- One ring at each end of a servo motor's magnet rotor. It closes the end of the magnet rows, supports the sleeve round them and takes the correction masses for balancing.
- Shaft seat: steel, 45.04 across. The ring must stay tight at 100 C without a key.
- Core and magnets: the ring lies against their end face; the magnets are 96.6 across.
- Sleeve: 97.0 inside, reaching 6 mm past the core at each end, bonded to the ring.
- Speed: up to 1800 rpm.
- Correction masses go in from the free end face.
- It must not short the magnets' flux.
- 6,000 a year.

Steel here would draw flux from the magnets' ends, so the ring is aluminium 6061-T6, turned from tube, which wastes less than solid bar.

Aluminium grows more than the shaft. The bore is 44.95, so it starts 0.09 tight. By 100 C it loses about 45 x 11 x 10⁻⁶ x 80 = 0.04, and half the grip remains.

At 96.8 across, the ring leaves 0.1 mm all round for adhesive under the sleeve. It is 8 thick, so the sleeve's 6 mm lap lies wholly on it. Rim and bore have 0.6 chamfers, which lead it onto the shaft and into the sleeve.

Twelve 4 mm holes on an 82 circle take balancing putty. Each holds only 100 mm³, good for fine correction. A larger error has to be drilled out of the solid metal between them.

CAD program (build123d, mm):

```python
"""Balance ring."""

from build123d import *

LEAD_IN = 0.6
RING_D, RING_T, TRIM_HOLES, TRIM_D, TRIM_CIRCLE = 96.8, 8, 12, 4, 82
RING_BORE = 44.95  # shrunk on, 0.09 tight; half of that is left at 100 C
ON_BASE = (Align.CENTER, Align.CENTER, Align.MIN)

with BuildPart() as ring:
    Cylinder(RING_D / 2, RING_T, align=ON_BASE)
    Hole(RING_BORE / 2)
    chamfer(ring.edges().filter_by(GeomType.CIRCLE), LEAD_IN)
    with PolarLocations(TRIM_CIRCLE / 2, TRIM_HOLES):  # they take the balancing putty
        Hole(TRIM_D / 2)

result = ring.part
```
